The pilot of a model aeroplane opens this cover by hand to change the battery. It closes the front part of an opening in the pod's crown. Coordinates: y aft of the spinner's tip, z above the pod's seam.

1. The opening is 136 mm wide and starts at y = 190 with 12 mm corners. A second cover, lifted off first, begins at y = 332.
2. Continue the pod's outside: crown at z = 83 at the front and 91 at the rear, half width 84 to 88 mm at the seam, superellipse of exponent 3.3, its sides leaning in by 1.5° of mould draft.
3. Rest on two rails, tops at z = 58, reaching inward to x = ±55. Each holds a 6 x 3 mm magnet, flush, at x = ±61, y = 318.
4. The shell ahead of the opening is 1 mm thick and can hold the front edge.
5. Stay shut against 7 N of suction at 25 m/s.
6. 200 a year, used outdoors in sun.

The cover needs a curved skin, a skirt, magnet seats and a catch. Sintered PA12 makes them in one piece without a tool, which suits 200 a year. Bare PA12 grows brittle in the sun, so the outside and the edges are primed and painted, like the pod. The underside is masked: it lies in the dark, and paint would tighten the magnet pockets and lift the skirt off the rails.

The skin is 1 mm thick and follows the pod. A skirt of the same thickness runs down to z = 58 and stands on the rails, so the rails and not the shell's edge set the height. There is 0.5 mm of gap round the opening and to the second cover; 0.1 mm of paint on both edges would leave 0.3 mm.

A tongue 24 mm wide reaches 6 mm under the shell at the front. It thickens from 1 to 4 mm toward its root, with a bevelled tip to find the gap. While the second cover is on, the hatch can't slide back far enough to free it.

At the rear, two solid feet hold 6 x 3 mm magnets in pockets 6.2 mm wide and 3.1 mm deep, facing those in the rails. They share the 7 N with the tongue. Their pull is to be tested.

CAD program (CadQuery, mm):

```python
"""Battery hatch. Painted like the pod, against the sun; underside and magnet pockets stay bare."""

import math
import cadquery as cq

GLUE = 0.1
PLAY = 0.2
POD = [
    (58, 38, -44, 34, 2.1),
    (68, 52, -64, 47, 2.4),
    (85, 64, -81, 58, 2.8),
    (110, 73, -93, 68, 3.1),
    (150, 80, -101, 78, 3.3),
    (210, 85, -105, 85, 3.3),
    (300, 88, -107, 90, 3.3),
    (450, 88, -107, 94, 3.3),
    (560, 85, -104, 95, 3.2),
    (630, 76, -90, 88, 3),
    (700, 57, -64, 66, 2.7),
    (770, 34, -36, 37, 2.3),
    (830, 16, -16, 16, 2),
    (840, 13, -13, 13, 2),  # run-out of the mould
]
COWL_Y = 172
WALL, DRAFT = 1, 1.5
HATCH_Y, CANOPY_Y, HATCH_HALF, HATCH_R, HATCH_GAP = 190, 332, 68, 12, 0.5
MAGNET_X = 61
HATCH_MAGNETS = (318,)
PLY = 3
RAIL_Z = 55
sin = lambda a: math.sin(math.radians(a))
cos = lambda a: math.cos(math.radians(a))
tan = lambda a: math.tan(math.radians(a))


def pod_row(y):
    """The pod's row at any station, on curves that never overshoot the given ones."""
    rates = [[(v - u) / (b[0] - a[0]) for u, v in zip(a, b)] for a, b in zip(POD, POD[1:])]
    slopes = [rates[0], *([2 * p * q / (p + q) if p * q > 0 else 0 for p, q in zip(a, b)] for a, b in zip(rates, rates[1:])), rates[-1]]
    k = min(max(sum(row[0] <= y for row in POD) - 1, 0), len(POD) - 2)
    h = POD[k + 1][0] - POD[k][0]
    t = (y - POD[k][0]) / h
    return [(1 + 2 * t) * (1 - t) ** 2 * a + t * (1 - t) ** 2 * h * p + t * t * (3 - 2 * t) * b + t * t * (t - 1) * h * q
            for a, b, p, q in zip(POD[k], POD[k + 1], slopes[k], slopes[k + 1])][1:]


def pod_size(y, inset=0.0):
    """Half width, keel, crown and fullness, inset square to the skin."""
    row, behind = pod_row(y), pod_row(y + 0.1)
    return [*(row[i] + way * inset * math.hypot(1, (behind[i] - row[i]) / 0.1) for i, way in enumerate((-1, 1, -1))), row[3]]


def pod_arch(y, inset=0.0):
    """The upper half of the pod's section, from +x to -x."""
    half, _, crown, n = pod_size(y, inset)
    lean = tan(DRAFT) * crown
    turns = [k * 180 / 400 for k in range(401)]
    rise = [abs(sin(t)) ** (2 / n) if 0 < t < 180 else 0 for t in turns]
    fine = [cq.Vector((half - lean * r) * math.copysign(abs(cos(t)) ** (2 / n), cos(t)), y, crown * r) for t, r in zip(turns, rise)]
    run = [0]
    for a, b in zip(fine, fine[1:]):
        run.append(run[-1] + (b - a).Length)
    points = [fine[0]]
    for k in range(1, 12):
        s = run[-1] * k / 12
        i = sum(r <= s for r in run) - 1
        points.append(fine[i] + (fine[i + 1] - fine[i]) * ((s - run[i]) / (run[i + 1] - run[i])))
    points.append(fine[-1])
    ways = [cq.Vector(-lean, 0, way * crown).normalized() * (run[-1] / 12) for way in (1, -1)]
    return cq.Edge.makeSpline(points, tangents=ways, parameters=list(range(13)), scale=False)


def pod_section(y, inset, skirt):
    """The upper half of the section with a skirt that runs past the seam."""
    arch = pod_arch(y, inset)
    a, b, down = arch.startPoint(), arch.endPoint(), cq.Vector(0, 0, -skirt)
    return cq.Wire.assembleEdges([arch, *cq.Wire.makePolygon([b, b + down, a + down, a]).Edges()])


def pod_body(inset, skirt):
    """The pod behind the cowl, a little longer than the shells."""
    first, last = COWL_Y - 10, POD[-1][0]
    return cq.Solid.makeLoft([pod_section(first + (last - first) * k / 20, inset, skirt) for k in range(21)])


def hatch_cover(y1, magnets):
    """The crown of the pod up to a station, with a skirt that stands on the rails."""
    def plan(inset):
        front, back = HATCH_Y + inset, y1 - inset + HATCH_GAP / 2
        return (
            cq.Workplane("XY", origin=(0, (front + back) / 2, RAIL_Z + PLY - (inset > HATCH_GAP)))
            .box(2 * (HATCH_HALF - inset), back - front, 60, centered=(True, True, False))
            .edges("|Z and <Y")
            .fillet(HATCH_R - inset)
        )

    feet = cq.Workplane("XY", origin=(0, 0, RAIL_Z + PLY)).pushPoints([(s * MAGNET_X, y) for s in (1, -1) for y in magnets])
    room = plan(HATCH_GAP + WALL).cut(feet.box(12, 10, 100)).intersect(cq.Workplane(obj=pod_body(WALL, 4)))
    return (
        plan(HATCH_GAP)
        .intersect(cq.Workplane(obj=pod_body(0, 3)))
        .cut(room)
        .cut(feet.circle((6 + PLAY) / 2).extrude(3 + GLUE))
    )


TONGUE = 6

under = pod_size(HATCH_Y - TONGUE, WALL)[2] - 0.6
# tongue under the shell
tongue = (
    cq.Workplane("YZ")
    .polyline([
        (HATCH_Y + WALL, under),
        (HATCH_Y - TONGUE + 1, under),
        (HATCH_Y - TONGUE, under - 1),
        (HATCH_Y - TONGUE, under - 2),
        (HATCH_Y + WALL, under - 4),
    ])
    .close()
    .extrude(12, both=True)
)
hatch = hatch_cover(CANOPY_Y, HATCH_MAGNETS).union(tongue)

result = hatch
```
